Please design the piece that carries an encoder's glass disc on the tail of a motor shaft. It must come off again and go back at the same angle.

Datum is the shaft's end face, positive outward. The tail is 7.995 mm in diameter and 6 mm long, ahead of a 12 mm shoulder, with an M3 thread in its end. A 2 mm pin sticks out of it radially at −3.5 mm, up to 6 mm from the axis.

The disc has a 10.04 mm bore, is 1 mm thick, and its near face belongs at +3.7 mm. It is centred under a camera, then bonded. Its tracks are at radius 12.5 mm and must stay clear for light. Around the hub there is a 14 mm hole up to −1.3 mm, and an emitter's boss from radius 8.9 mm up to +1.5 mm. A circuit board lies at +7.5 mm. The shaft reaches 4500 rpm and accelerates at up to 240,000 rad/s²; the disc weighs 1.6 g.

The disc must run true to the shaft, so the 8.005 mm bore and the disc's seat are turned true to each other. Aluminium 6061 adds little inertia.

A 2 mm web inside the hub seats on the shaft's end face, and one M3 screw clamps it there. The hub's foot stops 0.5 mm short of the shoulder, so only that one face sets the height. The screw's head sinks into a 6.5 mm pocket, and the hub's top ends at +5.5 mm, 2 mm below the board.

The disc lies on a 17 mm flange, 1.5 mm thick, which stays well inside the tracks. The 10 mm spigot leaves 0.02 mm all round for centring.

A slot 2.03 mm wide, open at the foot, drops over the pin and fixes the angle. At full acceleration disc and hub press on the pin with only about 15 N. So the hub needs no glue on the shaft, and comes off again.

The part in CadQuery (millimetres):

```python
"""Disc hub.

Z points outward from the hub's foot, so the shaft's end face, the brief's datum, lies at z = 5.5.
STUB_END and the names in _S are distances behind the motor's mounting face; the foot is at 100.
"""

import cadquery as cq

M3_CLEAR = 3.4
STUB_END = 105.5
HUB_PIN_S = 102
HUB_S, HUB_L, HUB_D, HUB_BORE, HUB_CHAMFER = 100, 11, 12, 8.005, 0.3
HUB_FLANGE_D, HUB_FLANGE_T, HUB_SPIGOT_D, HUB_WEB, HUB_POCKET = 17, 1.5, 10, 2, 6.5
HUB_SLOT, HUB_SLOT_OVER = 2.03, 0.3
DISC_S = 109.2


def turned(points):
    """A solid of revolution about Z through corners (r, z)."""
    return cq.Workplane("XZ").polyline(points).close().revolve(360, (0, 0, 0), (0, 1, 0))


c, web, disc = HUB_CHAMFER, STUB_END - HUB_S, DISC_S - HUB_S
outside = [(HUB_D / 2 - c, 0), (HUB_D / 2, c), (HUB_D / 2, disc - HUB_FLANGE_T), (HUB_FLANGE_D / 2, disc - HUB_FLANGE_T), (HUB_FLANGE_D / 2, disc), (HUB_SPIGOT_D / 2, disc), (HUB_SPIGOT_D / 2, HUB_L - c), (HUB_SPIGOT_D / 2 - c, HUB_L)]
inside = [(HUB_POCKET / 2, HUB_L), (HUB_POCKET / 2, web + HUB_WEB), (M3_CLEAR / 2, web + HUB_WEB), (M3_CLEAR / 2, web), (HUB_BORE / 2, web), (HUB_BORE / 2, c), (HUB_BORE / 2 + c, 0)]

# the slot that takes the shaft's pin
slot = (
    cq.Workplane("YZ")
    .slot2D(2 * (HUB_PIN_S - HUB_S + HUB_SLOT_OVER) + HUB_SLOT, HUB_SLOT, 90)
    .extrude(HUB_D)
)
hub = turned(outside + inside).cut(slot)

result = hub
```
